When a cutter is indexed on a grinder's tooth rest, the next tooth pushes a sprung finger aside, and the finger snaps back to support it. Design that finger, which carries the blade that the tooth touches.

Measured from the pivot, with "behind" meaning toward the wheel:
- Pivot pin 3 mm, in a fork 8 mm wide with a flat floor 5 mm below
- The post has flats 6 mm in front and 3 mm behind. Neither the finger nor its screw heads may stand outside the rear flat when upright.
- Blade: 1.5 mm thick, on two M3 screws at 10 and 20 mm up, with heads 2.4 mm high, put in from behind
- Spring: pulls down with 9 N, about 11 mm in front, from an M3 screw 15 mm up
- Travel: from upright to 12 degrees toward the wheel, stopped both ways

500 a year; grit.

The fork's floor can serve as both stops, so the finger needs no extra parts. Its flat toe, in front of the pivot, is pressed onto the floor by the spring and holds the finger upright. The heel behind is bevelled at 12 degrees and lands on the same floor at the end of the flick. Between them the corner is milled off in a flat, from 2 mm in front of the pivot to 2 mm behind. A corner with a 5 mm radius centred on the pivot would stay on the floor as the finger turns, with no gap: the pivot's play lets the finger rise only 0.015 mm, so a milling error of 0.05 mm or a little grit would jam it. The flat clears the floor by up to 0.17 mm between the stops and leaves the rest of toe and heel to bear. Toe and heel lie 4.98 to 5 mm from the pivot's axis, and the post's designer is asked to keep the floor at 5 to 5.02 mm. A floor too high would lean the upright finger toward the wheel and push its screw heads out of the rear flat; so made, it leans only away, by at most (0.04 + 0.015) / 6, or about half a degree, and the flick ends at most (0.04 + 0.015) / 2, or about 1.6 degrees, late.

The body is 7.85 mm wide in the 8 mm fork and 9 mm deep, flush with both flats of the post. A rebate 4 mm deep takes the blade and its screws: 1.5 + 2.4 = 3.9 mm, so the heads stay inside the rear flat. The three M3 threads go right through the 5 mm of steel left in front.

It is a small prism with holes, so it is milled from C45 bar. The pivot hole is reamed to 3.03 mm, and the finger is blackened.

CAD program (CadQuery, mm):

```python
"""Rest finger. Flicks back to let a tooth pass; the spring presses its toe onto the floor of the fork, and its heel ends the flick. Origin: on the pivot."""

import math
import cadquery as cq

REST_POST_FLAT = 6
REST_PIVOT_Z = 33
REST_PIVOT_D = 3
FINGER_W = 8
REST_ANCHORS_Z = (7, 48)
REST_BACK = 3
FINGER_L = 24
FINGER_HEEL = 5  # toe and heel from the pivot's axis: 4.98 to 5
FINGER_RELIEF = 2  # the flat between them, to each side of the pivot
FINGER_FLICK = 12
BLADE_SEAT = -1
BLADE_FOOT = 6
BLADE_SCREWS_Z = (10, 20)


def tan(angle):
    return math.tan(math.radians(angle))


def finger_side():
    """The finger's outline, flush with both flats of the post; a flat between toe and heel clears the floor as it turns."""
    crown = FINGER_HEEL * tan(FINGER_FLICK / 2)
    # Both ends of the heel's bevel
    relief, heel = ((y, (y - crown) * tan(FINGER_FLICK) - FINGER_HEEL) for y in (FINGER_RELIEF, REST_BACK))
    return (
        cq.Workplane("YZ")
        .moveTo(-REST_POST_FLAT, -FINGER_HEEL)
        .lineTo(-FINGER_RELIEF, -FINGER_HEEL)
        .lineTo(*relief)
        .lineTo(*heel)
        .lineTo(REST_BACK, FINGER_L)
        .lineTo(-REST_POST_FLAT, FINGER_L)
        .close()
    )


finger = finger_side().extrude((FINGER_W - 0.15) / 2, both=True)

# Rebate in which the blade stands, deep enough to hide its screws from the wheel
rebate = (
    cq.Workplane("XY")
    .box(FINGER_W, REST_BACK - BLADE_SEAT, FINGER_L - BLADE_FOOT, centered=(True, False, False))
    .translate((0, BLADE_SEAT, BLADE_FOOT))
)

# Pivot, reamed through
pivot = cq.Workplane("YZ").circle((REST_PIVOT_D + 0.03) / 2).extrude(FINGER_W / 2, both=True)

# Spring anchor and blade screws, tapped through
screws = (
    cq.Workplane("XZ", origin=(0, BLADE_SEAT, 0))
    .pushPoints([(0, z) for z in sorted((REST_ANCHORS_Z[1] - REST_PIVOT_Z, *BLADE_SCREWS_Z))])
    .circle(3 / 2)
    .extrude(REST_POST_FLAT + BLADE_SEAT)
)

result = finger.cut(rebate).cut(pivot).cut(screws)
```
